Four hotkeys share an oval opening, 91 x 20 mm, at one end of a desk keyboard, and this is the second from its rear end. Let the origin be the button's guide axis on the switch plate, with v along the oval toward the typist and u square to it, to the typist's left: the oval's centre is at v = 11 mm, and the seams to the neighbouring buttons cross u = 0 at v = 11 and −11.2 mm, turned 29° anticlockwise from u as seen from above, with at most 0.5 mm of gap. The guide is greased; its bore is 7.7 mm along v by 6.1 mm, from z = 4.9 to 10.8 mm, with ledges 2.6 mm wide reaching in to v = ±3.25 mm, undersides at z = 4.9 mm; a dome (top z = 4 mm) lifts the button, the stroke is 1.2 mm, the case top is at z = 13 mm, a press reaches 10 N, and 200,000 are needed a year.

To the eye the four buttons are one domed oval, so this one is cut from a common shape: 90 mm radius across, falling 1.2 mm toward the oval's ends. Its outline keeps 0.4 mm from the opening, and the seams are 0.4 mm wide. Corners are rounded by 0.4 mm and the top edge is broken by 0.2 mm.

The top stands at about z = 14.4 mm. Pressed fully, its middle is still 0.2 mm above the case, while its outer edges sink slightly below it.

The button is moulded in ABS as a plate up to 2.5 mm thick on an H-shaped stem. The stem's longer side lies along the oval, the direction in which an off-centre press has most leverage. Two spring arms with barbs catch about 0.5 mm under the ledges. The plate's underside, at z = 12 mm, lands on the guide after 1.2 mm.

The model, in FreeCAD:

```python
"""Copy button.

The finished part has the brief's origin and z; its x runs along the oval away from the typist (-v), and its y is u.
A pod is the oval that the four buttons make up.
"""

import FreeCAD as App
import Part
from FreeCAD import Vector
from math import cos, pi, radians, sin, tan

DRAFT = 0.6
BOND = 0.4  # how far a rib, boss or stem reaches into the wall that carries it
HOT_TRAVEL = 1.2
STEM_DOWN = 2.5  # the stem's foot with the key pressed home
STEM_W, STEM_D, STEM_FLANGE, STEM_WEB, ARM_T, ARM_W = 7.6, 6, 1.3, 1.5, 2, 1.4
NECK_X = 3.1
NECK_PLAY = 0.3
BARB_H = 1.2
LEDGE_H = 1
LEDGE_W = 2.6
POD_X, POD_Y, POD_TURN, POD_A, POD_B, POD_PITCH, POD_SLANT = 225, -7.5, 2, 10, 45.5, 22.2, 29
HOT_GAP, HOT_CORNER, HOT_EDGE = 0.4, 0.4, 0.2
HOT_Z, HOT_T, POD_CROWN_R, POD_DROP = 12, 2.5, 90, 1.2  # a pod is domed across, and drops toward its ends


def place(x, y, turn):
    return App.Placement(Vector(x, y, 0), App.Rotation(Vector(0, 0, 1), turn))


def block(w, d, z0, z1):
    """A block that is w x d at z0 and narrows down toward z1."""
    inset = (z0 - z1) * tan(radians(DRAFT))
    x, y = w / 2, d / 2
    # A wedge rises along y, so it is stood up afterwards.
    wedge = Part.makeWedge(
        inset - x, z1, inset - y, -y, -x,
        x - inset, z0, y - inset, y, x,
    )
    return wedge.rotated(Vector(0, 0, 0), Vector(1, 0, 0), 90)


def stem(travel, roof):
    """An H-section that guides the key, and two spring arms with barbs that keep it in."""
    foot = STEM_DOWN + travel
    top = roof + BOND
    profile = Part.makePolygon(
        [
            Vector(NECK_X, -ARM_W, foot),
            Vector(NECK_X + 1, -ARM_W, foot),
            Vector(NECK_X + 1, -ARM_W, foot + 1.5),
            Vector(NECK_X, -ARM_W, foot),
        ]
    )
    barb = Part.Face(profile).extrude(Vector(0, 2 * ARM_W, 0))
    # The relief above one barb, in which the guide's ledge runs.
    neck = Part.makeBox(
        1, LEDGE_W, LEDGE_H + travel + NECK_PLAY, Vector(NECK_X, -LEDGE_W / 2, foot + BARB_H)
    )
    arm = block(ARM_T, ARM_W, top, foot).translated(Vector((STEM_W - ARM_T) / 2, 0, 0)).cut(barb).cut(neck)
    flange = block(STEM_W, STEM_FLANGE, top, foot)
    flange_y = (STEM_D - STEM_FLANGE) / 2
    web = block(STEM_WEB, STEM_D - STEM_FLANGE, top, foot)
    return web.multiFuse(
        [
            flange.translated(Vector(0, flange_y, 0)),
            flange.translated(Vector(0, -flange_y, 0)),
            arm,
            arm.mirror(Vector(0, 0, 0), Vector(1, 0, 0)),
        ]
    ).removeSplitter()


def pod_crown():
    """A barrel along y, whose top is a pod's domed face."""
    axis_1, axis_2 = Vector(0, -POD_B, 0), Vector(0, POD_B, 0)
    rim_1 = Vector(POD_CROWN_R - POD_DROP, -POD_B, 0)
    rim_2 = Vector(POD_CROWN_R - POD_DROP, POD_B, 0)
    profile = Part.Wire(
        [
            Part.makeLine(axis_1, rim_1),
            Part.Arc(rim_1, Vector(POD_CROWN_R, 0, 0), rim_2).toShape(),
            Part.makeLine(rim_2, axis_2),
            Part.makeLine(axis_2, axis_1),
        ]
    )
    return Part.Face(profile).revolve(Vector(0, 0, 0), Vector(0, 1, 0), 360)


half_w, half_l = POD_A - HOT_GAP, POD_B - HOT_GAP
slant = radians(POD_SLANT)


def corner(across, along):
    """A rounded corner of the plan: its angle on the ellipse, and its arc from the ellipse to the gap.

    across is 1 on the right and -1 on the left; along is 1 at the upper gap and -1 at the lower.
    """
    inset = (HOT_GAP / 2 + HOT_CORNER) / cos(slant)
    level = -inset if along > 0 else inset - POD_PITCH
    low, high = radians(-60), radians(60)
    for _ in range(50):
        t = (low + high) / 2
        on_ellipse = Vector(across * half_w * cos(t), half_l * sin(t), 0)
        outward = Vector(across * half_l * cos(t), half_w * sin(t), 0).normalize()
        centre = on_ellipse - outward * HOT_CORNER
        if centre.y < level + centre.x * tan(slant):
            low = t
        else:
            high = t
    to_gap = Vector(-sin(slant), cos(slant), 0) * along
    middle = centre + (outward + to_gap).normalize() * HOT_CORNER
    angle = t if across > 0 else pi - t
    return angle, (on_ellipse, middle, centre + to_gap * HOT_CORNER)


def ellipse_arc(start, end):
    """A piece of the pod's ellipse, with its angles counted from x."""
    ellipse = Part.Ellipse(Vector(0, half_l, 0), Vector(-half_w, 0, 0), Vector(0, 0, 0))
    # The ellipse's own parameter starts at its long axis, y.
    return Part.ArcOfEllipse(ellipse, start - pi / 2, end - pi / 2).toShape()


# The button's share of the pod's ellipse, between two slanted gaps
angle_1, arc_1 = corner(1, -1)
angle_2, arc_2 = corner(1, 1)
angle_3, arc_3 = corner(-1, 1)
angle_4, arc_4 = corner(-1, -1)
plan = Part.Wire(
    [
        ellipse_arc(angle_1, angle_2),
        Part.Arc(*arc_2).toShape(),
        Part.makeLine(arc_2[-1], arc_3[-1]),
        Part.Arc(*reversed(arc_3)).toShape(),
        ellipse_arc(angle_3, angle_4),
        Part.Arc(*arc_4).toShape(),
        Part.makeLine(arc_4[-1], arc_1[-1]),
        Part.Arc(*reversed(arc_1)).toShape(),
    ]
)

head = Part.Face(plan).extrude(Vector(0, 0, 2 * HOT_T)).translated(Vector(0, 0, HOT_Z))
head = head.common(pod_crown().translated(Vector(0, 0, HOT_Z + HOT_T - POD_CROWN_R))).Solids[0]
domed_face = max(head.Faces, key=lambda face: face.CenterOfMass.z)
head = head.makeChamfer(HOT_EDGE, domed_face.Edges)

# From the pod's frame to that of the button's own stem
along = -11
seat = place(-(POD_X - along * sin(radians(POD_TURN))), POD_Y + along, -(90 + POD_TURN))
pod_place = place(-POD_X, POD_Y, -POD_TURN)
head.Placement = seat.inverse() * pod_place

result = head.fuse(stem(HOT_TRAVEL, HOT_Z))
Part.show(result)
```
